A sleeved welding cable, 36 mm thick, follows a robot's upper arm and must be held beside it while the arm swings at up to 180°/s, yet come free by hand when the torch is changed. At this place, 123 mm from the shoulder's axis, the cast arm is a tapering box of about 85 x 61 mm with 7 mm corners, which may be a few tenths off its size and must not be drilled. The part grips one half of the box; a separate strap embraces the other and is drawn to it by two 2.9 mm tapping screws, 69 mm apart and reaching 9 mm past the box's middle. Welding spatter falls nearby, and 200 sets a year are built.

The inner face has to follow a tapered, rounded casting, and so small a part is cheap enough to print that 200 a year needn't have a mould. Laser-sintered PA12 gives that shape without tools and is springy enough for a snap-in eye.

The half shell is 18 mm wide along the arm, about 5 mm thick at the side and 7.5 mm over the broad faces, where the screws go in. It stops 1 mm short of the box's middle. With the same on the strap, a 2 mm gap remains to take up the casting's scatter, so the screws always clamp. They bite 8 mm deep in 2.3 mm pilot holes.

The eye is 39 mm inside with a 5 mm wall, so the cable can slide and twist in it as the arm moves. Its mouth is about 25 mm wide: the soft cable is squeezed in sideways by hand and doesn't fall out. The outer edges and those of the eye's bore are chamfered by 0.8 mm. Each of the mouth's lips ends in a 6 mm bead, chamfered likewise: a plain cut would leave sharp edges, about 52° at their outer corners, just where the cable's sleeve is squeezed past them. The beads stand about 0.5 mm into the eye, which still leaves the cable 1 mm of play there.

The model, in build123d:

```python
"""Lower band."""

from dataclasses import dataclass
from functools import cache
from build123d import *

UPPER_ARM = 380


@dataclass(frozen=True)
class Balls:
    """A sealed deep groove ball bearing."""

    number: int
    bore: float
    d: float
    w: float
    grams: float

    land = property(lambda b: b.bore + 0.32 * (b.d - b.bore))  # outside of the inner ring


@dataclass(frozen=True)
class Plug:
    """An upright board socket and its keyed plug, to the catalogue's sizes."""

    name: str
    poles: int
    pitch: float
    wide: float
    deep: float
    high: float
    mated: float  # height with the plug pushed home
    hole: float  # in the board, for each leg; 0 where the socket has anchor tabs instead
    amps: float
    key: float  # two corners are cut off by so much
    latch: float = 0

    contacts = property(lambda p: [(((p.poles - 1) / 2 - k) * p.pitch, 0) for k in range(p.poles)])  # from the plus end on


XT30, MR30 = Plug("XT30", 2, 5, 10.2, 5.2, 10.5, 17, 1.8, 30, 1.5), Plug("MR30", 3, 3.5, 13.6, 5.6, 10.5, 17, 1.8, 30, 1.5)
NANO_2, NANO_3 = (Plug("Nano-Fit", poles, 2.5, 1 + 2.5 * poles, 4.3, 9.2, 15.6, 1.2, 8, 1, 2.6) for poles in (2, 3))
BUS_CABLE = (2.4, "#7a4a9a plastic", 0)
MAIN_LOOM, HEAVY_LOOM, LIGHT_LOOM = (((d, "red plastic", x), BUS_CABLE, (d, "black plastic", -x)) for d, x in ((3.8, 3.6), (2.6, 2.6), (1.5, 2)))


@dataclass(frozen=True)
class Size:
    """One size of two-axis module and of the two drive units in it.

    A unit's z runs toward its output, from the housing's end face on which it seats."""

    name: str
    # housing
    ring_d: float  # barrel at the seams
    ring_w: float
    belly_d: float  # widest place of the pitch barrel
    wall: float
    ledge: float  # inner flange that carries a unit
    pitch_seat: float  # module centre to the pitch unit's seat
    roll_seat: float  # module centre to the roll unit's seat
    cap_cut: float  # where the cap's slanted seam crosses the pitch axis
    cap_top: float
    cap_round: float
    cap_screws: tuple  # angles about the pitch axis; 270 is the roll barrel's side
    # strain wave gear
    gear: int
    gear_d: float
    gear_pcd: float
    gear_m: float
    gear_n: int
    gear_screw: float
    unit_m: float  # the screws that hold a unit together, and the pin that clocks it
    unit_screw: float
    spline_w: float
    pilot_d: float
    cup_l: float
    boss_d: float
    boss_t: float
    boss_pcd: float
    boss_m: float
    boss_n: int
    boss_screw: float
    # output bearing and link
    out: float  # output face
    out_d: float
    link_pcd: float
    link_m: float
    link_n: int  # one place of these takes the dowel
    link_screw: float
    web: float
    # motor
    stator_d: float
    stack: float
    coil: float
    rim: float
    gap_d: float
    rotor_bore: float
    case_d: float
    flange: float
    # shaft, brake, encoders and board
    front_balls: Balls
    rear_balls: Balls
    tube_balls: Balls  # between the shaft and the cable tube
    waves: int  # of the washer behind the rear bearing, and its free height
    washer_free: float
    seal_d: float
    seal_w: float
    shaft_end: float
    shaft_bore: float
    flat: float
    clip_groove: float
    clip_t: float
    tail_flats: float  # across the two flats on which the brake's disc slides
    ring_seat: float  # of the motor's encoder ring
    tube_d: float
    tube_bore: float
    brake_d: float
    brake_w: float
    brake_pcd: float
    small_m: float
    brake_screw: float
    encoder_d: float
    post_pcd: float
    board_d: float
    board_hole: float
    lead_r: float  # where the motor's leads leave
    lead_hole: float
    hub_bore: float
    # sockets and looms
    motor_plug: Plug
    motor_r: float
    harness: Plug  # two of these carry the 48 V across a board
    branch: Plug | None  # between them, behind the board's fuse: it feeds the next, smaller module
    row: float  # from the board's middle to these three, and to the two bus sockets
    bus_row: float
    lane: float  # from the middle socket, and the clamp's middle loom, to those beside it
    looms: tuple  # what enters the module and joins its boards, and what leaves it
    clamp_post: float
    clamp_z: float
    loop: tuple  # of the roll unit's loom: radius, and the y at which it climbs and the z at which it runs out
    loom_level: float  # over the output face, where a loom turns into its link

    cup_r = property(lambda s: round(s.gear * 1.26, 1))  # outside of the flexspline
    cam_seat = property(lambda s: s.flange + 2)  # where the teeth begin
    teeth_top = property(lambda s: s.cam_seat + s.spline_w)
    spline_seat = property(lambda s: s.cam_seat + PILOT)
    spline_top = property(lambda s: s.spline_seat + s.spline_w)
    cup_end = property(lambda s: s.flange + s.cup_l)
    case_top = property(lambda s: s.cup_end - 2)  # where the output bearing seats
    head_seat = property(lambda s: s.out - 2.5 - s.gear_m)
    unit_seat = property(lambda s: s.unit_screw + 0.5)
    shield_back = property(lambda s: s.flange - 2.5)
    shield_face = property(lambda s: s.flange + 0.5)
    front_bearing = property(lambda s: s.shield_face - s.seal_w - s.front_balls.w)  # its rear face
    rotor_front = property(lambda s: s.front_bearing - 2)
    stack_front = property(lambda s: s.rotor_front - 2)
    stack_rear = property(lambda s: s.stack_front - s.stack)
    case_floor = property(lambda s: s.stack_rear - s.coil - 1)
    rear_bearing = property(lambda s: s.case_floor - s.rear_balls.w)
    case_end = property(lambda s: s.rear_bearing - 2.5)
    brake_end = property(lambda s: s.case_end - s.brake_w)
    board = property(lambda s: s.brake_end - POST_H)
    board_back = property(lambda s: s.board - BOARD_T)
    clamp_y = property(lambda s: s.clamp_post + LOOM_CLAMP_T - s.board_back - s.pitch_seat)
    tube_front = property(lambda s: s.out - 5)
    tube_rear = property(lambda s: s.board + 0.8)
    dowel_d = property(lambda s: s.link_m - 1)
    lip_d = property(lambda s: s.rear_balls.d - 4)
    tail = property(lambda s: s.rear_balls.bore - (1 if s.rear_balls.bore > 20 else 0.5))
    ring_front = property(lambda s: s.brake_end - 0.5)  # shoulder of the motor's encoder ring, and rear face of the tube's bearing
    ring_face = property(lambda s: s.board + READER_T + ENCODER_GAP)
    tube_seal = property(lambda s: s.ring_front + s.tube_balls.w)
    shaft_rear = property(lambda s: s.ring_front - RING_SEAT_L)
    shaft_front = property(lambda s: s.teeth_top + 4)
    cup_thread = property(lambda s: s.boss_screw - s.boss_t + 2 * PITCH[s.boss_m])
    link_thread = property(lambda s: s.link_screw - s.web + 2 * PITCH[s.link_m])


MEDIUM = Size(
    "Medium", ring_d=98, ring_w=12, belly_d=104, wall=4, ledge=11, pitch_seat=61, roll_seat=111,
    cap_cut=26, cap_top=75, cap_round=16, cap_screws=(90, 270),
    gear=25, gear_d=90, gear_pcd=82, gear_m=4, gear_n=12, gear_screw=55, unit_m=3, unit_screw=40, spline_w=10, pilot_d=73, cup_l=32,
    boss_d=40, boss_t=5, boss_pcd=30, boss_m=5, boss_n=8, boss_screw=12,
    out=50, out_d=58, link_pcd=44, link_m=6, link_n=6, link_screw=16, web=6,
    stator_d=70, stack=18, coil=5, rim=1.5, gap_d=51, rotor_bore=40, case_d=75, flange=4,
    front_balls=Balls(6805, 25, 37, 7, 22), rear_balls=Balls(6706, 30, 37, 4, 8), tube_balls=Balls(6702, 15, 21, 4, 4), waves=4, washer_free=1.8,
    seal_d=32, seal_w=4, shaft_end=22, shaft_bore=18, flat=0.7, clip_groove=21, clip_t=1.2, tail_flats=27, ring_seat=26, tube_d=16, tube_bore=13,
    brake_d=62, brake_w=12, brake_pcd=54, small_m=3, brake_screw=18, encoder_d=44, post_pcd=54, board_d=70, board_hole=24,
    lead_r=28.5, lead_hole=5, hub_bore=17, motor_plug=MR30, motor_r=24.5, harness=XT30, branch=NANO_2, row=25.5, bus_row=16, lane=10,
    looms=(HEAVY_LOOM, LIGHT_LOOM), clamp_post=40, clamp_z=11, loop=(8, 10, -8), loom_level=10)
PILOT = 1.5  # depth of the spigots on circular spline and gear case
POST_H = 10
BOARD_T = 1.6
READER_T = 1.6
ENCODER_GAP = 0.8
RING_SEAT_L = 3
LOOM_CLAMP_T = 4
DRAFT = 1.5
UPPER_PARTING = -112
UPPER_HUBS = (60, 50.5)
UPPER_BEAM = ((45, 40), (36, 340))  # half width, along the link
UPPER_INSIDE = ((-88, -70), (-88, 290), (-78, 335), (-78, 440))  # across, along
UPPER_OUTSIDE = ((-130, 440), (-130, 325), (-154, 70), (-154, -70))
UPPER_EDGE, UPPER_FLARE = 7, 70
BAND_T, BAND_W, BAND_GAP = 7, 18, 2  # the gap takes up the casting's scatter
BAND_LOW = 123
BAND_ELBOW = 82
EYE_D, EYE_WALL, EYE_MOUTH = 39, 5, 32  # the sleeved cable is pressed in sideways
BEAD_D, BEAD_X, BEAD_Y = 6, 15.3, -15.75  # the beads that round the mouth's lips, from the eye's axis; 24.6 is left between them
UP = (Align.CENTER, Align.CENTER, Align.MIN)
PITCH = {2: 0.4, 2.5: 0.45, 3: 0.5, 4: 0.7, 5: 0.8, 6: 1, 8: 1.25, 16: 1.5, 23: 1}


def outline(points, plane=Plane.XY, rounds=()):
    """A sketch through corners; rounds: (number of the corner, radius)."""
    with BuildSketch(plane) as sketch:
        with BuildLine():
            Polyline(*points, close=True)
        make_face()
        for k, radius in rounds:
            fillet(sketch.vertices().sort_by_distance((*points[k], 0))[0], radius)
    return sketch.sketch


def rod(d, z0, z1):
    with BuildPart() as piece:
        with Locations((0, 0, min(z0, z1))):
            Cylinder(d / 2, abs(z1 - z0), align=UP)
    return piece.part


def brick(x0, x1, y0, y1, z0, z1, edge=0):
    with BuildPart() as piece:
        with Locations(((x0 + x1) / 2, (y0 + y1) / 2, (z0 + z1) / 2)):
            Box(abs(x1 - x0), abs(y1 - y0), abs(z1 - z0))
        if edge:
            fillet(piece.edges(), edge)
    return piece.part


def facing(origin, way, across=None):
    """The place whose z looks along way."""
    return Location(Plane(origin, x_dir=across, z_dir=way))


def cut(tool, places=((0, 0),), z=0):
    """Takes a tool out of the piece that is being built, at each point or place."""
    with Locations(*[p if isinstance(p, Location) else Pos(*p, z) for p in places]):
        add(tool, mode=Mode.SUBTRACT)


def put(shape, places, z=0):
    with Locations(*[p if isinstance(p, Location) else Pos(*p, z) for p in places]):
        add(shape)


def upper_plan(inset):
    """Two hubs and a tapering beam that flares into them."""
    (w0, z0), (w1, z1) = UPPER_BEAM
    with BuildSketch(Plane.XZ.offset(-UPPER_PARTING)) as plan:
        for z, r in zip((0, UPPER_ARM), UPPER_HUBS):
            with Locations((0, z)):
                Circle(r - inset)
        slope = (w1 - w0) / (z1 - z0)
        ends = [(w0 - inset + slope * (z - z0), z) for z in (0, UPPER_ARM)]
        Polygon(*ends, *[(-x, z) for x, z in ends[::-1]], align=None)
        fillet([v for v in plan.vertices() if 10 < v.Y < UPPER_ARM - 10], UPPER_FLARE + inset)
    return plan.sketch


@cache
def upper_body(inset=0):
    with BuildPart() as body:
        extrude(upper_plan(inset), 46, both=True, taper=DRAFT)
        side = [(y - inset, z) for y, z in UPPER_INSIDE] + [(y + inset, z) for y, z in UPPER_OUTSIDE]
        extrude(outline(side, Plane.YZ, [(1, 60), (2, 20), (5, 100), (6, 100)]), 70, both=True, mode=Mode.INTERSECT)
        fillet([e for e in body.edges() if abs(e.center().Y - UPPER_PARTING) > 1 and body_edge_is_sharp(body.part, e)], UPPER_EDGE - inset)
    return body.part


def body_edge_is_sharp(body, edge):
    point = edge.position_at(0.5)
    sides = [f for f in body.faces() if any(edge.is_same(e) for e in f.edges())]
    return len(sides) == 2 and sides[0].normal_at(point).get_angle(sides[1].normal_at(point)) > 30


def band_layout(z):
    """On the upper arm at z: middle across, half thickness and 0.5 more, half width."""
    (w0, z0), (w1, z1) = UPPER_BEAM
    (y1, top), (y0, low) = UPPER_OUTSIDE[1:3]
    outer, inner = y0 + (y1 - y0) * (z - low) / (top - low), UPPER_INSIDE[0][0]
    return (outer + inner) / 2, (inner - outer) / 2 + 0.5, w0 + (w1 - w0) * (z - z0) / (z1 - z0)


def band_shape(z):
    return (0, MEDIUM.ring_d / 2, MEDIUM.ring_d / 2) if z == BAND_ELBOW else band_layout(z)


def band_eye(z):
    middle, _, wide = band_shape(z)
    return -wide - BAND_T - EYE_D / 2 + 2, middle, z


def band_screws(z):
    middle, thick, _ = band_shape(z)
    return [facing((4, middle + side * (thick + BAND_T / 2), z), (1, 0, 0), (0, 1, 0)) for side in (-1, 1)]


def lip_bead():
    """It covers the cut end of the eye's wall, so that no sharp edge meets the cable's sleeve."""
    with BuildPart() as bead:
        add(rod(BEAD_D, -BAND_W / 2, BAND_W / 2))
        chamfer(bead.edges().filter_by(GeomType.CIRCLE), 0.8)
    return bead.part


z = BAND_LOW
side = -1

middle, thick, wide = band_shape(z)
with BuildPart() as half:
    with BuildSketch(Plane.XY.offset(z)):
        with Locations((0, middle)):
            if z == BAND_ELBOW:
                Circle(wide + BAND_T)
            else:
                RectangleRounded(2 * (wide + BAND_T - 2), 2 * (thick + BAND_T), 12)
        if side < 0:
            with Locations(band_eye(z)[:2]):
                Circle(EYE_D / 2 + EYE_WALL)
                Circle(EYE_D / 2, mode=Mode.SUBTRACT)
    extrude(amount=BAND_W / 2, both=True)
    chamfer(half.faces().filter_by(Plane.XY).edges(), 0.8)
    add(rod(2 * wide, 0, 2 * z) if z == BAND_ELBOW else upper_body(), mode=Mode.SUBTRACT)
    split(bisect_by=Plane.YZ.offset(side * BAND_GAP / 2), keep=Keep.TOP if side > 0 else Keep.BOTTOM)
    if side > 0:
        cut(rod(3.2, -5, 0), band_screws(z))
        for place, way in zip(band_screws(z), (-1, 1)):
            cut(brick(-2.9 * way, 6 * way, -3.2, 3.2, 0, 60), [place])
    else:
        cut(rod(2.3, -15, 0), band_screws(z))
        cut(rod(EYE_MOUTH, -BAND_W, BAND_W), [Pos(band_eye(z)) * Pos(0, -EYE_D / 2)])
        put(lip_bead(), [Pos(band_eye(z)) * Pos(x, BEAD_Y) for x in (-BEAD_X, BEAD_X)])

result = half.part
```
